- Ties the two side plates of a belt deck together and carries the sheet that the belt slides on. Three per deck, 4,500 a year.
- Datum: axis of the side screws, at mid-width. x along the belt, y across, z up.
- End faces at y ±218, each with an M6 screw at x 0 and a 3 mm spring pin at x 13, both z 0. Side flanges of the sheet and of its rail, 2 mm thick, lie between them and the side plates at y ±220.
- The sheet rests on top at z 23.
- On the outer two, the sheet's flange bears at x −25: M5 at y ±80 and ±160, z 7.5. A narrow rail is held there by M4 at y −204.5, z 0.
- These two face opposite ways, and the same piece should serve both.
- The belt's rib hangs to z 21 at 193.5 from mid-width, 6 wide.
- The returning belt's rib passes below, up to z −21.
- Load: 300 N at mid-span.

Screws come from three directions into a piece with belt above and below it, so a folded channel suits: it offers a flat face to each. It is 3 mm 5052 aluminium, laser cut and folded, with holes for clinch nuts because the insides are hard to reach with a spanner.

- The channel is 39 mm high, which leaves 5 mm over the returning rib. At mid-span, 300 × 436 / 4 = 33 N m gives about 12 MPa.
- The 30 mm top flange carries the sheet, and the 25 mm foot stiffens the lower edge.
- A 45 mm tab at each end takes the side screw and the pin.
- Notches 12 mm wide and 7 mm deep let the rib pass. They and the rail's holes are repeated on both sides of the middle, so one piece fits either way round.
- The rail's holes lie close to the tabs' bends and are drilled after folding, so they stay round.

CAD program (FreeCAD, mm):

```python
"""Cross member. A channel that opens toward +x, with a tab at each end for frame screw and pin; its top flange carries bed and edge rail. Here z = 0 lies 74 below the axis of the side screws."""

import math
import FreeCAD as App
import Part
from FreeCAD import Vector

AXIS_Z = 74
WEB_Y = 220  # inner face of each side plate
ROLLER_D, ROLLER_L = 50, 435
SHEET_T = 2
FOOT_CORNER = 3
BED_L, BED_Z = 500, AXIS_Z + ROLLER_D / 2
CORNER_GAP = 1
RIB_SLOT_W = 12  # between bed and edge rail
MEMBER_PITCH, MEMBER_Z = 223, BED_Z - SHEET_T  # from member to member; top of the channel
MEMBER_BACK = BED_L / 2 - SHEET_T - MEMBER_PITCH  # from the frame screw to the back of the channel
MEMBER_T = 3  # also its bend radius
MEMBER_TOP_W, MEMBER_FOOT_W, MEMBER_TAB_W, MEMBER_FOOT_Z = 30, 25, 45, 58
FRAME_SCREW_Z = AXIS_Z
BED_SCREW_Y, BED_SCREW_Z = (-160, -80, 80, 160), 81.5
RAIL_SCREW_Y = -204.5
PIN_D = 3
PIN_AT = 13
END_Y = ROLLER_L / 2
GROOVE_AT = 24
RIB_Y = GROOVE_AT - END_Y
CLINCH = {3: (6.3, 1.5, 4.2), 4: (7.9, 2, 5.4), 5: (8.7, 2, 6.4), 6: (11, 4, 8.7)}  # body, height, hole


def sheet_section(middle, t, r):
    """Section of a sheet with square folds, all the same way, from the corners of its middle line."""
    middle = [Vector(*p) for p in middle]
    runs = [(b - a).normalize() for a, b in zip(middle, middle[1:])]
    normal = runs[0].cross(runs[1])
    across = [normal.cross(run) * (t / 2) for run in runs]  # toward the inside of the folds
    shifts = [across[0], *(a + b for a, b in zip(across, across[1:])), across[-1]]
    inner = [p + s for p, s in zip(middle, shifts)]
    outer = [p - s for p, s in zip(middle, shifts)]
    lines = [Part.LineSegment(inner[0], outer[0]), Part.LineSegment(inner[-1], outer[-1])]
    for points, radius in ((inner, r), (outer, r + t)):
        start = points[0]
        for corner, a, b in zip(points[1:], runs, runs[1:]):
            before, after = corner - a * radius, corner + b * radius
            halfway = corner + (b - a) * (radius * (1 - math.sqrt(0.5)))
            lines += [Part.LineSegment(start, before), Part.Arc(before, halfway, after)]
            start = after
        lines.append(Part.LineSegment(start, points[-1]))
    edges = Part.sortEdges([line.toShape() for line in lines])[0]
    return Part.Face(Part.Wire(edges))


half, fold = MEMBER_T / 2, 2 * MEMBER_T + CORNER_GAP
x, y, top, foot = half - MEMBER_BACK, WEB_Y - SHEET_T - half, MEMBER_Z - half, MEMBER_FOOT_Z + half
tab = MEMBER_TAB_W - MEMBER_BACK

# web with the two tabs
z = MEMBER_FOOT_Z + fold
tabs = sheet_section([(tab, -y, z), (x, -y, z), (x, y, z), (tab, y, z)], MEMBER_T, MEMBER_T)
tabs = tabs.extrude(Vector(0, 0, MEMBER_Z - MEMBER_FOOT_Z - 2 * fold))
corners = [e for e in tabs.Edges if e.CenterOfMass.x > tab - 0.01 and e.BoundBox.YLength > MEMBER_T / 2]
tabs = tabs.makeFillet(FOOT_CORNER, corners)

# web with the two flanges
end = WEB_Y - SHEET_T - fold
channel = sheet_section(
    [(MEMBER_TOP_W - MEMBER_BACK, -end, top), (x, -end, top), (x, -end, foot), (MEMBER_FOOT_W - MEMBER_BACK, -end, foot)],
    MEMBER_T,
    MEMBER_T,
)
channel = channel.extrude(Vector(0, 2 * end, 0))
member = tabs.fuse(channel).removeSplitter()

# notches for the belt's rib, whichever way round the member lies
cuts = [
    Part.makeBox(4 * MEMBER_BACK, RIB_SLOT_W, fold, Vector(-2 * MEMBER_BACK, s * RIB_Y - RIB_SLOT_W / 2, MEMBER_Z - fold))
    for s in (-1, 1)
]

# holes for the pins, and for the clinch nuts of frame, bed and edge rail
for at, d in ((0, CLINCH[6][2]), (PIN_AT, PIN_D)):
    cuts.append(Part.makeCylinder(d / 2, 2 * WEB_Y, Vector(at, -WEB_Y, FRAME_SCREW_Z), Vector(0, 1, 0)))
for at in BED_SCREW_Y:
    cuts.append(Part.makeCylinder(CLINCH[5][2] / 2, MEMBER_BACK, Vector(-MEMBER_BACK, at, BED_SCREW_Z), Vector(1, 0, 0)))
for s in (-1, 1):
    cuts.append(Part.makeCylinder(CLINCH[4][2] / 2, MEMBER_BACK, Vector(-MEMBER_BACK, s * RAIL_SCREW_Y, FRAME_SCREW_Z), Vector(1, 0, 0)))

result = member.cut(cuts).removeSplitter()
Part.show(result)
```
